- Needed: 1,000 a year, for outdoor use.
- Job: upper clamp for four quadcopter arms, and deck for the circuit boards.
- Datum: plate centre, x across, nose toward −y.
- Below: arms 11.5 mm wide, at 41° to the y axis.
- At (±20.34, ±23.40): 6 mm standoffs on top, M3 screws from below.
- At (±10, ±10): M3 broaching nuts pressed in from above; 5.56 mm flange, 1.5 mm shank with a knurl 4.68 mm over the crests, 4.22 mm seat.
- At (±15.25, ±15.25): M3 board screws.
- At (±12, −31): upright camera plates, each with a foot tab 4.4 mm long, 2 mm high and 1.5 to 1.7 mm thick.
- A 12 mm battery strap crosses at y = 0 and runs down both sides; keep the width there under 38 mm.
- The battery lead is tied down at the tail.
- Loads: 34 N from the strap; up to 585 N on one nut and 685 N at one standoff in a crash. The nuts' screws are tightened to 0.9 N m.

Nut seats, screw holes and tab slots must agree with each other, so I rout this plate from 2 mm carbon and epoxy laminate in one set-up and turn it over only for the lead-ins. Two millimetres holds the nut's 1.5 mm shank and the full height of the tabs.

The nuts go in from above, so an arm screw pulls the flange down onto the plate. The knurl cuts into the seat, so the flange is sure of only the 7.1 mm² outside its crests. At 0.9 N m the screw pulls about 1,500 N, more than the knock does. That pull gives up to 212 MPa flat through the sheet. Whether the seat creeps is to be tested.

Lobes 12.5 mm wide cover the arms. The sides draw in to 34 mm for the strap, which passes through the 14.4 mm between nut flanges.

Two prongs run forward to y = −37.7 to carry the camera plates. Their slots are 5.8 × 1.8 mm with round ends, so a 1.7 mm tab still clears the corners. Nearly 3 mm of plate remains around each slot.

The tail carries two 3.2 mm holes, 20 mm apart, for the tie.

CAD program (FreeCAD, mm):

```python
"""Middle plate."""

import math
import FreeCAD as App
import Part
from FreeCAD import Vector

ARM_ANGLE = 41  # off the fore-and-aft line
POST_ALONG = 31  # outer arm screw and standoff
SMALL_STACK = 20  # 20 x 20 flight controller pattern, M3: the inner arm screws stand on it, and longer ones carry such a stack
MAIN_STACK = 30.5  # 30.5 x 30.5 flight controller pattern, M3
PLATE_T = 2
CAMERA_T = 1.5
M3_CLEAR = 3.2
LEAD_IN = 0.3  # chamfer where an arm screw enters its hole, or a tab its slot
NUT_SEAT_D = 4.22
LOBE_W, LOBE_END, LOBE_R = 12.5, 36.7, 2
WAIST_W, WAIST_R = 34, 6  # a 12 mm strap crosses the deck between the press nuts, under the boards, and runs down the waist to the pack below
CROTCH_R = 1
PRONG_X, PRONG_Y, PRONG_R = 16, -37.7, 3
NOSE_ARCS = [(0, -26.2, 0.5), (5.6, -23.5, -1), (8.8, PRONG_Y + 0.8, 0.8)]  # centre point, notch, inner corner of the prong
TAIL_W, TAIL_Y, TAIL_R = 29, 31, 2
TAIL_HOLE_X, TAIL_HOLE_Y = 10, 26.5  # for a tie round the battery lead
CAMERA_GAP = 22.5  # a 22 mm mini camera, or a 19 mm micro camera with shims
CAMERA_X = (CAMERA_GAP + CAMERA_T) / 2
SHEET_OVER = 0.2  # pressed sheet may run so much over its thickness
TAB_SLOT_W = CAMERA_T + SHEET_OVER + 0.1
TAB_SLOT_L = 5.8
FOOT_TAB_Y = -31
SIN, COS = math.sin(math.radians(ARM_ANGLE)), math.cos(math.radians(ARM_ANGLE))


def on_frame(along, across, end=1):
    """x and y of a point of the right arm at the tail (end = 1) or the nose (end = -1); across counts toward the centre line."""
    return along * SIN - across * COS, end * (along * COS + across * SIN)


def at_x(x, across):
    """Along, where that line of an arm reaches x."""
    return (x + across * COS) / SIN


POST_X, POST_Y = on_frame(POST_ALONG, 0)
QUARTERS = [(1, -1), (-1, -1), (-1, 1), (1, 1)]
POSTS = [(i * POST_X, j * POST_Y) for i, j in QUARTERS]
NUTS = [(i * SMALL_STACK / 2, j * SMALL_STACK / 2) for i, j in QUARTERS]
STACK_HOLES = [(i * MAIN_STACK / 2, j * MAIN_STACK / 2) for i, j in QUARTERS]
SIDES = (1, -1)
TAIL_HOLES = [(-i * TAIL_HOLE_X, TAIL_HOLE_Y) for i in SIDES]
FOOT_TAB_SLOTS = [(i * CAMERA_X, FOOT_TAB_Y) for i in SIDES]


def outline(arcs):
    """A face bounded anticlockwise by the arcs and the tangents between them."""
    tangents = []
    following_arcs = arcs[1:] + arcs[:1]
    for (x0, y0, r0), (x1, y1, r1) in zip(arcs, following_arcs):
        heading = math.atan2(y1 - y0, x1 - x0) - math.asin((r1 - r0) / math.hypot(x1 - x0, y1 - y0))
        out = Vector(math.sin(heading), -math.cos(heading), 0)
        tangents.append((Vector(x0, y0, 0) + out * r0, Vector(x1, y1, 0) + out * r1, out))
    rim = []
    for (x, y, r), (start, end, out), (following, _, next_out) in zip(following_arcs, tangents, tangents[1:] + tangents[:1]):
        middle = Vector(x, y, 0) + (out + next_out).normalize() * r
        rim.append(Part.LineSegment(start, end).toShape())
        rim.append(Part.Arc(end, middle, following).toShape())
    return Part.Face(Part.Wire(rim))


def both_sides(arcs):
    """The right half of a plate, nose to tail, and its mirror image back to the nose."""
    return arcs + [(-x, y, r) for x, y, r in reversed(arcs) if x]


def lobe_and_waist(end):
    """The arcs of one squared clamp lobe and of the waist beside it, from the centre line outward."""
    corner, hollow = LOBE_W / 2 - LOBE_R, -LOBE_W / 2 - WAIST_R
    return [(*on_frame(LOBE_END - LOBE_R, corner, end), LOBE_R),
            (*on_frame(LOBE_END - LOBE_R, -corner, end), LOBE_R),
            (*on_frame(at_x(WAIST_W / 2 + WAIST_R, hollow), hollow, end), -WAIST_R)]


def tab_slot(x, y):
    """A round-ended slot through the plate, long in y."""
    r = TAB_SLOT_W / 2
    h = TAB_SLOT_L / 2 - r
    a, b = Vector(x + r, y - h, 0), Vector(x + r, y + h, 0)
    c, d = Vector(x - r, y + h, 0), Vector(x - r, y - h, 0)
    rim = Part.Wire([
        Part.LineSegment(a, b).toShape(),
        Part.Arc(b, Vector(x, y + h + r, 0), c).toShape(),
        Part.LineSegment(c, d).toShape(),
        Part.Arc(d, Vector(x, y - h - r, 0), a).toShape(),
    ])
    return Part.Face(rim).extrude(Vector(0, 0, PLATE_T))


def hole(x, y, diameter):
    """A round hole through the plate."""
    return Part.makeCylinder(diameter / 2, PLATE_T, Vector(x, y, 0))


def mouths(body, z, points, reach):
    """The rims, at height z, of the openings at these points; reach is half the length of an opening."""
    return [edge for edge in body.Edges
            if any((edge.CenterOfMass - Vector(x, y, z)).Length < reach for x, y in points)
            and abs(edge.BoundBox.ZMin - z) < 0.01 and abs(edge.BoundBox.ZMax - z) < 0.01]


across = LOBE_W / 2 + CROTCH_R
nose = [*NOSE_ARCS, (PRONG_X - PRONG_R, PRONG_Y + PRONG_R, PRONG_R),
        (*on_frame(at_x(PRONG_X + CROTCH_R, across), across, -1), -CROTCH_R), *lobe_and_waist(-1)]
tail = [(TAIL_W / 2 - TAIL_R, TAIL_Y - TAIL_R, TAIL_R),
        (*on_frame(at_x(TAIL_W / 2 + CROTCH_R, across), across), -CROTCH_R), *lobe_and_waist(1)]

plate = outline(both_sides(nose + tail[::-1])).extrude(Vector(0, 0, PLATE_T))
openings = [tab_slot(x, y) for x, y in FOOT_TAB_SLOTS]
openings += [hole(x, y, M3_CLEAR) for x, y in POSTS + STACK_HOLES + TAIL_HOLES]
openings += [hole(x, y, NUT_SEAT_D) for x, y in NUTS]
plate = plate.cut(openings)
plate = plate.makeChamfer(LEAD_IN, mouths(plate, PLATE_T, FOOT_TAB_SLOTS, TAB_SLOT_L / 2)
                          + mouths(plate, 0, POSTS, M3_CLEAR / 2))

result = plate
Part.show(result)
```
